This flange holds the inner ends of the twelve rollers in a right-hand mecanum wheel of 100 mm. From the wheel's centre, z outward, the roller axes cross the middle plane at a radius of 42.5 mm, every 30 degrees, at 45 degrees to the wheel axis; the top roller's outer end leans toward +x. Rollers are 15 mm across and 36 mm long, on pins of 2.5 x 42 mm that must go in from the inner side. The hub's drum, 67.6 mm across with a 4 mm wide key slot at the top, ends at z = -13, and a closing ring covers everything beyond z = -16. Four 2.2 mm screws pass at a radius of 30 mm, 45 degrees off the key. A fixed motor flange of 50 mm stands in the middle. A roller carries up to 25 N, and 85 N for a moment when the robot's stop button is pushed. Twenty a year.

Twelve slanted pockets and pin seats would need a tool with many slides, so at twenty a year this is sintered from PA12.

- The flange is 4.5 mm thick, from z = -16 to -11.5. The pin seats, 2.8 mm across, run out through its inner face, so the pins slide in there and the closing ring traps them.
- Each lobe's face is square to its roller and leaves 0.3 mm of end play. A pin sits about 2.7 mm deep. With the load at the roller's end, nearly all of the 85 N falls on 2.5 x 2.7 mm, which makes 12.6 MPa at most.
- The lobes end at a radius of 47.5 mm, 2.5 mm inside the tread, with 1 mm blended edges.
- A recess 1.5 mm deep centres the flange on the drum. A 3.7 mm key clocks it, because a small turn would put the pin seats out of line.
- The 53 mm opening clears the motor flange by 1.5 mm.

The part in CadQuery (millimetres):

```python
"""Inner hub right."""

import math
import cadquery as cq

WHEEL_R = 50
CLEAR = {2: 2.4, 2.2: 2.6, 2.5: 2.9, 2.9: 3.3, 3: 3.4, 4: 4.5}
PRINT_PLAY = 0.3  # of a seat that is used as it is sintered
ROLLERS = 12
ROLLER_ANGLE = 45
ROLLER_PITCH_R = 42.5
TYRE_D = 2 * (WHEEL_R - ROLLER_PITCH_R)
ROLLER_CORE_L = 36
ROLLER_PLAY = 0.3
PIN_D, PIN_L = 2.5, 42
LOBE_R, LOBE_INNER_Z, WHEEL_HALF, CLOSING_Z = 47.5, 11.5, 21.5, -16
LOBE_SHOULDER, LOBE_BLEND = 7.5, 1
LOBE_NOTCH = [(-7, 48.1), (0, 45.6), (6, 41), (9.5, 39.6), (12, 41.5), (12.6, 45.2), (14, 47.1), (17, 48.1)]  # degrees, radius
DRUM_R = 33.8
DRUM_SPIGOT = 1.5
HUB_OPEN_R = 26.5
HUB_SCREW_R = 30
HUB_KEY_W = 4  # clocks the inner hub on the drum, so that the pin seats line up


def polar(r, degrees):
    return r * math.cos(math.radians(degrees)), r * math.sin(math.radians(degrees))


def roller_places():
    """z along each roller, toward the wheel's outer side; y away from the wheel's axis."""
    return [
        cq.Location((0, 0, 0), (0, 0, 1), k * 360 / ROLLERS)
        * cq.Location((0, ROLLER_PITCH_R, 0), (0, 1, 0), ROLLER_ANGLE)
        for k in range(ROLLERS)
    ]


def lobed_flange():
    """The outer side of a right-hand wheel: twelve lobes, each with its face square to a roller."""
    flange = (
        cq.Workplane("XZ")
        .moveTo(LOBE_R, -CLOSING_Z)
        .ellipseArc(LOBE_SHOULDER, WHEEL_HALF + CLOSING_Z, 0, 90)
        .lineTo(HUB_OPEN_R, WHEEL_HALF)
        .lineTo(HUB_OPEN_R, LOBE_INNER_Z)
        .lineTo(LOBE_R, LOBE_INNER_Z)
        .close()
        .revolve(360, (0, 0), (0, 1))
    )

    notch = [polar(r, 90 - a) for a, r in LOBE_NOTCH]
    gap = (
        cq.Workplane("XY")
        .spline(notch)
        .lineTo(*polar(WHEEL_R + 4, 90 - LOBE_NOTCH[-1][0]))
        .lineTo(*polar(WHEEL_R + 4, 90 - LOBE_NOTCH[0][0]))
        .close()
        .extrude(WHEEL_HALF)
    )
    for k in range(ROLLERS):
        flange = flange.cut(gap.rotate((0, 0, 0), (0, 0, 1), k * 360 / ROLLERS))

    # the rims of the notches on the shoulder
    flange = (
        flange.edges()
        .filter(lambda e: e.Center().z > -CLOSING_Z and e.geomType() not in ("LINE", "CIRCLE", "ELLIPSE"))
        .fillet(LOBE_BLEND)
    )

    roller_room = (
        cq.Workplane("XY")
        .center(0, TYRE_D / 2)
        .slot2D(2 * TYRE_D + 0.4, TYRE_D + 0.4, 90)
        .extrude(ROLLER_CORE_L / 2 + ROLLER_PLAY)
    )
    for place in roller_places():
        flange = flange.cut(roller_room.val().moved(place))
    return flange


def make_inner_hub_right():
    kept = cq.Workplane("XY", origin=(0, 0, CLOSING_Z)).rect(4 * WHEEL_R, 4 * WHEEL_R).extrude(-CLOSING_Z)
    spigot_seat = (
        cq.Workplane("XY", origin=(0, 0, -LOBE_INNER_Z - DRUM_SPIGOT))
        .circle(DRUM_R + PRINT_PLAY / 2)
        .extrude(DRUM_SPIGOT)
    )
    key = cq.Workplane("XY", origin=(0, HUB_SCREW_R, -LOBE_INNER_Z - DRUM_SPIGOT)).box(
        HUB_KEY_W - PRINT_PLAY,
        DRUM_R + 0.5 - HUB_SCREW_R,
        DRUM_SPIGOT - PRINT_PLAY,
        centered=(True, False, False),
    )
    screws = (
        cq.Workplane("XY", origin=(0, 0, CLOSING_Z))
        .polarArray(HUB_SCREW_R, 45, 360, 4)
        .circle(CLEAR[2.2] / 2)
        .extrude(-CLOSING_Z)
    )
    hub = (
        lobed_flange()
        .rotate((0, 0, 0), (0, 1, 0), 180)
        .intersect(kept)
        .cut(spigot_seat)
        .union(key)
        .cut(screws)
    )

    pin = cq.Workplane("XY").circle((PIN_D + PRINT_PLAY) / 2).extrude(-PIN_L / 2 - 5)
    for place in roller_places():
        hub = hub.cut(pin.val().moved(place))
    return hub


result = make_inner_hub_right()
```
